The therapist shuts off single fingers of an air glove with small valves. You design the turning piece, lever included. It has to show at a glance whether the air is on.

Datum: the crossing of the tube's axis and the turning axis, y up. The valve's barrel is 11 mm in diameter and ends at y = 5.5 and y = -5.5. A silicone liner in it has a 5 mm bore, 1.2 mm wall and 5.8 mm height, centred, with 2.4 mm air holes along the tube. Above y = 3.9 the room is 7.4 mm wide, with two fixed lugs of 45 degrees each outside it, centred over the tube's axis. The floor, 1.6 mm thick, has a hole that narrows from 5.7 mm at its top to 5.1 mm at its underside.

Turn: 90 degrees, between the lugs. Friction is about 20 N mm, by estimate. The next valve's axis may be only 31.5 mm away, and its lever turns too. Air: -80 to +140 kPa. Yearly need: 100,000.

A 5.5 mm stem in the 5 mm bore squeezes the liner by 0.25 mm of its 1.2, about a fifth. That seals the port and gives the friction that keeps the lever put. A 2 mm port crosses the stem in line with the lever, so a lever along the tube means open.

The lever is 30 mm long overall, so two neighbours 31.5 mm apart pass in any position. A push near its end, 15 mm out, needs only 20 / 15 = 1.3 N.

I mould it in acetal, which slides well and survives the snap. At the foot a groove 0.27 mm deep sits in the floor's hole, with a bead below it that holds the cock in. Two 45-degree lugs under the hub meet the fixed ones after 90 degrees.

Cores of 3 mm from both ends leave walls of 1.3 to 1.4 mm at the liner's ends and about 1 mm at the groove, and stop 1.3 mm short of the port. Without them the stem would be a thick lump that sinks just where it must seal.

The model, in CadQuery:

```python
"""Valve cock. Open while its lever lies along the tube."""

import math
import cadquery as cq

DRAFT = 1
AIR_D = 2
BARREL_D, BARREL_H = 11, 11
LEVER_L, LEVER_W, LEVER_T, HUB_DOME = 30, 4.5, 2.2, 1.3
COCK_D, COCK_GROOVE, COCK_CORE, COCK_PLAY = 5.5, 0.27, 3, 0.1
LINER_D = 7.4
STOP_H = 1.6
STOP_ANGLE = 45


def upright(outline):
    """A body of revolution about y, from (radius, y)."""
    return cq.Workplane("XY").polyline(outline).close().revolve(360, (0, 0, 0), (0, 1, 0))


def sector(r0, r1, y0, y1, first, last):
    """Part of a ring about the valve's upright axis."""
    return (
        cq.Workplane("XY")
        .polyline([(r0, y0), (r1, y0), (r1, y1), (r0, y1)])
        .close()
        .revolve(last - first, (0, 0, 0), (0, 1, 0))
        .rotate((0, 0, 0), (0, 1, 0), first)
    )


def cock_radius(y):
    return COCK_D / 2 + y * math.tan(math.radians(DRAFT / 2))


STOP_LUGS = (STOP_ANGLE / 2, 180 + STOP_ANGLE / 2)


def cock_cores():
    top = BARREL_H / 2 + LEVER_T + HUB_DOME
    return [
        cq.Workplane(plane, origin=(0, y, 0))
        .circle(COCK_CORE / 2)
        .extrude(abs(y) - AIR_D / 2 - 1.3, taper=DRAFT)
        for y, plane in ((top, "XZ"), (-BARREL_H / 2 - 1.5, "ZX"))
    ]


def cock_form():
    top, collar, foot = BARREL_H / 2, LINER_D / 2 - COCK_PLAY, cock_radius(-BARREL_H / 2)
    hub = cq.Workplane("ZX", origin=(0, top, 0)).circle(BARREL_D / 2).extrude(LEVER_T, taper=5)
    lever = cq.Workplane("ZX", origin=(0, top, 0)).slot2D(LEVER_L, LEVER_W, 90).extrude(LEVER_T, taper=5)
    dome = (
        cq.Workplane("XY")
        .moveTo(BARREL_D / 2 - 0.5, top + LEVER_T)
        .ellipseArc(BARREL_D / 2 - 0.5, HUB_DOME, 0, 90)
        .lineTo(0, top + LEVER_T)
        .close()
        .revolve(360, (0, 0, 0), (0, 1, 0))
    )
    stem = [(collar, top), (collar, top - STOP_H), (cock_radius(top - STOP_H), top - STOP_H), (cock_radius(STOP_H - top), STOP_H - top)]
    plug = upright([(0, top), *stem, (foot - COCK_GROOVE, -top), (foot - COCK_GROOVE, -top - 0.2), (foot, -top - 0.3), (foot - 0.5, -top - 1.5), (0, -top - 1.5)])
    cock = hub.union(lever).union(dome).union(plug)
    for at in STOP_LUGS:
        cock = cock.union(sector(COCK_D / 2, BARREL_D / 2 - 0.1, top - STOP_H + 0.2, top, at, at + STOP_ANGLE))
    for core in cock_cores():
        cock = cock.cut(core)
    return cock


def cock_bore():
    return cq.Workplane("YZ", origin=(-COCK_D / 2 - 0.5, 0, 0)).circle(AIR_D / 2).extrude(LEVER_L)


result = cock_form().cut(cock_bore())
```
